An RF input line runs beside control electronics; this hood screens one from the other. Measure in mm from the case's lower front left corner, x right, y back, z up.
- Line: 8 mm rod along y at x 274, z 30, carrying 7.7 A and 387 V rms.
- Already in the design: base, top z 6; a wall on the left, face x 250; front panel, inner face y 2.5; cross wall, front face y 157.5. The last two have 20 mm feet on the base, pointing into this space. The front panel goes on after the hood.
- The control board starts at x 322.
- A sensor board, front face y 146.4, stands across the line and rises to z 121.
- Screws: M4 through the front panel at x 295.5, z 24; M3 through the cross wall at x 295.5, z 55.
- Nuts behind the front panel reach x 289.5.
- A lever switch sits on top at z 74: M3 screws at x 289.6, y 13.8 and x 267.4, y 24.1.
- 300 a year, 5 to 40 °C.

Base, left wall, front panel and cross wall already enclose the line on four sides, so only a right side and a roof are missing. One folded sheet supplies both: 2.5 mm 5052 aluminium, laser cut, with a conductive coat.

The side stands at x 308.5, leaving 28 mm of air to the rod. The roof's upper face is at z 74, where the switch needs it. It reaches left to within 0.5 mm of the neighbouring wall, so it goes in without forcing.

At the back the roof stops at y 145.5. The sensor board rises behind it with 0.9 mm clearance.

Small flanges at front and back take one screw each. They are 18.5 mm deep and end at x 290, just clear of the nuts at 289.5; a 20 mm flange would hit them. But at x 295.5 the front screw's M4 press-in nut would sit only 5.5 mm from the flange's free edge, and such a nut needs 6.9 mm, or the edge bulges and the nut holds less. So the hood has this nut at x 297, which gives 7 mm. The front panel's designer is asked to move the panel's hole 1.5 mm to the right, to x 297 as well. This must be settled before the hood is made, or the screw misses its nut. The lower edge rests on the base without a foot, and is cut back at both ends to clear the neighbours' feet.

CAD program (OpenSCAD, mm):

```openscad
// Sensor hood. Screens the input line from the control bay.
// Drawn with its side lying flat. The origin is the middle of the side's outer face,
// in the case x 308.5, y 80, z 40; here x points to the front, y up and z to the left.

$fn = 96;
eps = 0.01;

BASE_T = 6;
WALL = 2.5;
BEND = 2 * WALL;  // outside radius of the walls' flanges
FLANGE = 20;  // depth of the walls' flanges
INSET = 13;
FRONT_SCREW_X = 297;  // keeps the M4 press-in nut 7 mm from the flange's free edge
SENSOR_X = 250;
HOOD_X = 308.5;
CROSS_Y = 160;
HOOD_TOP = 74;
BAY = CROSS_Y - 2 * WALL;  // from the front panel to the cross wall
CLEAR_3 = 3.4;
CLINCH_3 = 4.2;  // holes for clinch nuts and standoffs
CLINCH_4 = 5.4;
GUARD_T = 3;
GUARD_PIN_X = 266;
GUARD_PIN_L = 12;
V3_HOLES = [[-11.1, 5.15], [11.1, -5.15]];
LEVER_AT = [-11.5, 8.2];
LEVER_L = 26;
LEVER_FREE = 6.9;  // degrees: the tip is held down 2.3 and has 0.8 left
LEVER_PRESS = 5;
LEVER_X = LEVER_AT[0] + LEVER_L - 2;
LEVER_Y = LEVER_AT[1] + 0.9 + LEVER_L * sin(LEVER_FREE - LEVER_PRESS);
STANDOFF_L = 12;

high = HOOD_TOP - BASE_T;
roof = HOOD_X - SENSOR_X - 0.5;
gap = STANDOFF_L - BEND;  // the sensor board rises through it

// The case's places, as seen from the hood.
module from_case() {
    multmatrix([
        [ 0, -1, 0, CROSS_Y / 2],
        [ 0,  0, 1, -(BASE_T + HOOD_TOP) / 2],
        [-1,  0, 0, HOOD_X],
        [ 0,  0, 0, 1]
    ])
        children();
}

// A hole that goes down from z = 0.
module hole(d, depth = BEND) {
    translate([0, 0, -depth - eps])
        cylinder(d = d, h = depth + 2 * eps);
}

function arc(r, from, to, centre, n = $fn / 4) =
    [for (i = [0 : n])
        let (a = from + (to - from) * i / n)
        centre + r * [cos(a), sin(a)]];

// A square bend of inside radius t that leaves the sheet along x and rises along z.
// Its root reaches t into the sheet.
module flange(length, depth, t) {
    rotate([90, 0, 0])
        linear_extrude(length, center = true)
            polygon(concat(
                [[-t, 0]],
                arc(2 * t, -90, 0, [0, 2 * t]),
                [[2 * t, depth], [t, depth]],
                arc(t, 0, -90, [0, 2 * t]),
                [[-t, t]]
            ));
}

module sheet() {
    linear_extrude(WALL) {
        square([BAY - 2 * BEND, high - 2 * BEND], center = true);
        // the low edge, between the neighbours' feet
        translate([FLANGE - BAY / 2, -high / 2])
            square([BAY - 2 * FLANGE, high / 2]);
    }
}

difference() {
    union() {
        sheet();
        for (side = [0, 180])
            rotate([0, 0, side])
                translate([BAY / 2 - BEND, 0, 0])
                    flange(high - 2 * BEND, 18.5, WALL);
        translate([gap / 2, high / 2 - BEND, 0])
            rotate([0, 0, 90])
                flange(BAY - 2 * BEND - gap, roof, WALL);
    }
    from_case() {
        // front panel
        translate([FRONT_SCREW_X, 0, 24])
            rotate([90, 0, 0])
                hole(CLINCH_4);
        // cross wall
        translate([HOOD_X - INSET, CROSS_Y, 55])
            rotate([-90, 0, 0])
                hole(CLINCH_3);
        // lever switch on the roof
        translate([GUARD_PIN_X + LEVER_X, GUARD_PIN_L - GUARD_T + LEVER_Y, HOOD_TOP])
            rotate([0, 0, 180])
                for (at = V3_HOLES)
                    translate(at)
                        hole(CLEAR_3);
    }
}
```
